Job: turn a piston's stroke into equal radial motion of three jaws. Heights are from the floor of the wedge's room, at the low end of an 8.7 mm stroke.

The room is 19 mm high, with three guides 15 mm from the axis, midway between the jaws. Each jaw has a T-slot leaning 30° inward as it rises: 3.5 mm deep and 14.2 mm wide, behind 3 mm lips that are 6.7 mm apart. The slot's inner flank is 12 mm from the axis at height 9.9.

Below the floor a 16 mm bush guides the stem and a ring seals it. The piston's seat lies at −19.2, with a 9 mm centring bore 2.8 mm deep. The bore's mouth is widened to 13 mm for the first 1.15 mm and holds a 9 × 1.5 mm O-ring, which seals around the stem's end. An M6 countersunk screw comes up through it; its head ends 2.8 mm below the seat and its tip 9.5 mm above.

The piston pulls with 1,520 N and pushes with 1,660 N, for ten million cycles in grease. Yearly need: 600.

Rod and wedge are one piece, because a joint between them would add error to the centring. I turn it from 16MnCr5, mill the flats and rails, case-harden it, then grind rod, flats and flanks.

Room, stroke and 0.4 mm at each end give the height: 19 − 8.7 − 0.8 = 9.5 mm. The three flats sit 14.96 mm from the axis and take side load on the guides. Each rail is 13 mm wide on a 5.5 mm web, its head 3.46 mm thick for 0.04 mm of play. One flank pushes and the other pulls, so the jaws are driven both ways.

The rod is 15.94 mm, with a relief at its root for the grinding wheel and a 20° lead-in for the seal. An 8.95 mm pilot centres the piston while the shoulder takes the push. The M6 thread starts behind a 3 mm counterbore, since a countersunk screw may have no full thread near its head.

The model, in build123d:

```python
"""Wedge. The origin is the rod's root; the rod points down."""

import math
from build123d import *

JAWS = 3
BODY_H = 49
EDGE_CHAMFER = 0.3
CORE = {3: 2.5, 4: 3.3, 5: 4.2, 6: 5}
RUNOUT_D, RUNOUT_DEPTH = {3: 3.4, 6: 6.4}, {3: 2, 6: 3}  # a counterbore for the screw's thread run-out, where the head lies close to the tapped hole
DRILL_POINT = 140
MOUTH = 0.2  # chamfer of tapped and reamed holes
WEDGE_ANGLE, STROKE = 30, 8.7  # from the axis; of the piston
WEDGE_D, WEDGE_H = 42, 9.5
END_GAP = 0.4  # over and under the wedge at the ends of its stroke
WEDGE_TOP = BODY_H - END_GAP - STROKE
WEDGE_Z = WEDGE_TOP - WEDGE_H
HOOK_R = 12  # from the axis to the pulling flank, at the wedge's top
RAIL_W, WEB_W = 13, 5.5
TRACK_T, LIP_T = 3.5, 3  # the jaw's T-slot and its lips, square to the flanks
TRACK_PLAY, LIP_GAP = 0.04, 0.25  # between the flanks; under the lips
TRACK_R = 0.5
FLAT_R, FLAT_PLAY, FLAT_CHAMFER = 15, 0.04, 0.5  # from the axis to the body's three guides; play of each before coating
ROD = 16
ROD_PLAY = 0.06
ROD_LEAD = 1.5
LEAD_ANGLE = 20
LEAD_SLOPE = math.tan(math.radians(LEAD_ANGLE))
RECESS_DEPTH = 4  # for the bottom cover
PISTON_H = 9
WELL_DEPTH = 2.2
SHOULDER_Z = RECESS_DEPTH + PISTON_H - WELL_DEPTH
ROD_L = WEDGE_Z - SHOULDER_Z
PILOT_D = 9
PILOT_L = 2.6
PILOT_PLAY = 0.05
RELIEF_D, RELIEF_W, PILOT_ROOT = 15.4, 1, 0.5  # grinding relief at the rod's root; radius at the pilot's
PISTON_SCREW = 6
ROD_THREAD = 14
ROD_DRILL = 17
OUTWARD = (Align.MIN, Align.CENTER)


def polar(radius, angle):
    return radius * math.cos(math.radians(angle)), radius * math.sin(math.radians(angle))


JAW_ANGLES = [k * 360 / JAWS for k in range(JAWS)]
WEDGE_HOOK = (HOOK_R, 0, WEDGE_H)  # a point of the pulling flank, at the wedge's top


def point_of(d):
    """The length of a drill's point."""
    return d / 2 / math.tan(math.radians(DRILL_POINT / 2))


def hole_tool(*steps, mouth=MOUTH):
    """A blind hole down from z = 0: steps of (diameter, depth), a chamfered mouth and the drill's point."""
    outline, top = [(0, 0), (steps[0][0] / 2 + mouth, 0)] if mouth else [(0, 0)], mouth
    for d, depth in steps:
        outline += [(d / 2, -top), (d / 2, -depth)]
        top = depth
    with BuildPart(mode=Mode.PRIVATE) as tool:
        with BuildSketch(Plane.XZ):
            Polygon(*outline, (0, -top - point_of(steps[-1][0])), align=None)
        revolve(axis=Axis.Z)
    return tool.part


def counterbored(size, thread, drill, mouth=MOUTH):
    """A tapped hole that begins with room for the screw's thread run-out."""
    return hole_tool((RUNOUT_D[size], RUNOUT_DEPTH[size]), (size, thread), (CORE[size], drill), mouth=mouth)


def track_plane(hook):
    """Square to a wedge track: x runs outward from the pulling flank, y across, z up the track."""
    out, up = polar(1, WEDGE_ANGLE)
    return Plane(origin=hook, x_dir=(out, 0, up), z_dir=(-up, 0, out))


r, pilot, end = (ROD - ROD_PLAY) / 2, (PILOT_D - PILOT_PLAY) / 2, -ROD_L - PILOT_L
with BuildPart() as wedge:
    with BuildSketch():
        RegularPolygon(FLAT_R - FLAT_PLAY, JAWS, major_radius=False)
        Circle(WEDGE_D / 2, mode=Mode.INTERSECT)
    extrude(amount=WEDGE_H)
    chamfer(wedge.edges().group_by(Axis.Z)[0].filter_by(GeomType.LINE), FLAT_CHAMFER)
    # Each rail: its sloping end, the room for the jaw beside it, and a groove in both its sides for the jaw's lips
    for angle in JAW_ANGLES:
        with BuildSketch(Rot(Z=angle) * track_plane(WEDGE_HOOK).location):
            with Locations((TRACK_T - TRACK_PLAY / 2, 0)):
                Rectangle(WEDGE_H, 2 * RAIL_W, align=OUTWARD)
            for side in (-1, 1):
                with Locations((-LIP_T - LIP_GAP, side * RAIL_W)):
                    Rectangle(WEDGE_H, RAIL_W, align=OUTWARD)
                with Locations((-LIP_T - LIP_GAP, side * (WEB_W + RAIL_W) / 2)):
                    RectangleRounded(LIP_T + LIP_GAP + TRACK_PLAY / 2, RAIL_W, TRACK_R, align=OUTWARD)
        extrude(amount=2 * WEDGE_H, both=True, mode=Mode.SUBTRACT)
    # Rod, with the piston's pilot, a lead-in for its seal and a relief at its root
    with BuildSketch(Plane.XZ) as rod:
        Polygon((0, 0), (0, end), (pilot - EDGE_CHAMFER, end), (pilot, end + EDGE_CHAMFER), (pilot, -ROD_L), (r - ROD_LEAD * LEAD_SLOPE, -ROD_L),
                (r, ROD_LEAD - ROD_L), (r, -RELIEF_W), (RELIEF_D / 2, -RELIEF_W), (RELIEF_D / 2, 0), align=None)
        fillet(rod.vertices().sort_by_distance((pilot, -ROD_L))[0], PILOT_ROOT)
    revolve(axis=Axis.Z)
    with Locations(Location((0, 0, end), (180, 0, 0))):
        add(counterbored(PISTON_SCREW, ROD_THREAD, ROD_DRILL), mode=Mode.SUBTRACT)

result = wedge.part
```
